A spinning laser scanner on top of a floor robot needs a fixed cover that it can see out of. Heights are from the cover's seat on the deck; the scanner's axis is the centre.

- Scanner head: 60 mm in diameter, top at 19.5 mm. Its beams lie between 6.5 and 14.5 mm and must see nearly all round.
- Seat: a recess 100.4 mm across and 2.5 mm deep. A trim panel then covers it, with an 80.6 mm hole, chamfered by 0.8 mm at its lower edge, and its top at 5 mm.
- A water collar, 69 mm in diameter, rises to 4.5 mm inside the cover.
- Four 2.9 mm thread-forming screws come up through the scanner's ears, on a 44 mm radius at 90°. They pass 6.8 mm bores that reach 7.5 mm below the seat.
- The robot may push the cover against furniture with 30 N.
- Nothing may rise above 22.5 mm.
- Yearly need: 60,000.

The scanner needs an open band, so the cover is a cap on four posts over a ring, moulded in one piece of ABS. The band runs from 6 to 15 mm above the seat. Each post is 5 mm wide and hides about 7.5° of the view.

If the posts share 30 N, each takes 7.5 N over a 9 mm height. The bending moment is 7.5 × 4.5 = 34 N mm. At the thinnest section, 4.8 × 1.4 mm, that makes about 22 MPa, roughly half of what ABS bears. The posts flare outward toward the ring, where they are 1.9 mm thick.

The cap is 2 mm thick and clears the head by 1 mm. A 100 mm flange fills the recess and disappears under the trim panel. Four 6.4 mm bosses hang in the bores and end 0.2 mm short of the ears, so the screws clamp the deck between cover and scanner.

The model, in CadQuery:

```python
"""Turret. A cap on four flared posts, over a ring whose flange lies under the top panel. Here z is the height above the floor: the seat is at DECK, 75.5."""

import math
import cadquery as cq

WALL = 2
DRAFT = 0.6
SHELL_DRAFT = 1
VESTIGE = 0.7  # the room left for what stands proud of a gate
CORNER_R = 1
PLAY = 0.2  # between mouldings
BIG_PILOT = 2.3
BIG_BOSS = 6.4
EAR_T = 2
BODY_R = 174
DECK, DECK_TOP = 75.5, 78
TOP = 80.5
HEIGHT = 98
TURRET_R = 37
TURRET_BASE_R = 40
TURRET_WINDOW = (81.5, 90.5)
LIDAR_SCREW_R = 44
LIDAR_EAR = 66
LIDAR_FLANGE_R = 50


def turned(profile):
    """A profile of (r, z) revolved about the upright."""
    return cq.Workplane("XZ").polyline(profile).close().revolve(360, (0, 0, 0), (0, 1, 0))


def level(z):
    return cq.Workplane("XY", origin=(0, 0, z))


def turret_room():
    low, high = TURRET_WINDOW
    return turned([(0, DECK), (TURRET_R + 0.6, DECK), (TURRET_R + 0.5, low), (TURRET_R, high), (0, high)])


low, high = TURRET_WINDOW
boss_end = LIDAR_EAR + EAR_T + PLAY

cap = turned([(0, high), (TURRET_R, high), (TURRET_R - 0.2, HEIGHT - 1), (TURRET_R - 1.2, HEIGHT), (0, HEIGHT)])
ring = (
    cq.Workplane("XZ")
    .moveTo(0, DECK)
    .lineTo(LIDAR_FLANGE_R, DECK)
    .lineTo(LIDAR_FLANGE_R, DECK_TOP)
    .lineTo(TURRET_BASE_R + CORNER_R, DECK_TOP)
    .tangentArcPoint((TURRET_BASE_R, DECK_TOP + CORNER_R), relative=False)
    .lineTo(TURRET_BASE_R, TOP)
    .lineTo(TURRET_BASE_R - 0.6, low)
    .lineTo(0, low)
    .close()
    .revolve(360, (0, 0, 0), (0, 1, 0))
)
flare = turned([(30, low), (TURRET_BASE_R - 0.6, low), (TURRET_R + 1.4, high), (TURRET_R - 0.6, high + 5), (30, high + 5)])
post_in, post_out = TURRET_R - 4, TURRET_BASE_R + 2
posts = (
    level(low)
    .polarArray((post_in + post_out) / 2, 45, 360, 4)
    .rect(post_out - post_in, 5)
    .extrude(HEIGHT - low, taper=DRAFT)
    .intersect(flare)
)
hollow = (
    level(high)
    .circle(TURRET_R - WALL)
    .extrude(HEIGHT - WALL - high, taper=SHELL_DRAFT)
    .faces(">Z")
    .edges()
    .fillet(CORNER_R)
)
turret = cap.union(ring).union(posts).cut(turret_room()).cut(hollow)

# a flat for the gate
flat_y = LIDAR_FLANGE_R - VESTIGE
lean = (DECK_TOP - DECK) * math.tan(math.radians(DRAFT))
flat = (
    cq.Workplane("YZ")
    .polyline([(flat_y, DECK), (BODY_R, DECK), (BODY_R, DECK_TOP), (flat_y - lean, DECK_TOP)])
    .close()
    .extrude(TURRET_R, both=True)
)
groove = level(HEIGHT).circle(TURRET_R - 2).circle(TURRET_R - 2.6).extrude(-0.3)
turret = turret.cut(flat).cut(groove)

bosses = (
    level(DECK)
    .polarArray(LIDAR_SCREW_R, 0, 360, 4)
    .circle(BIG_BOSS / 2)
    .extrude(boss_end - DECK, taper=DRAFT)
)
holes = (
    level(boss_end)
    .polarArray(LIDAR_SCREW_R, 0, 360, 4)
    .circle(BIG_PILOT / 2)
    .extrude(DECK + 0.5 - boss_end, taper=DRAFT)
)

result = turret.union(bosses).cut(holes)
```
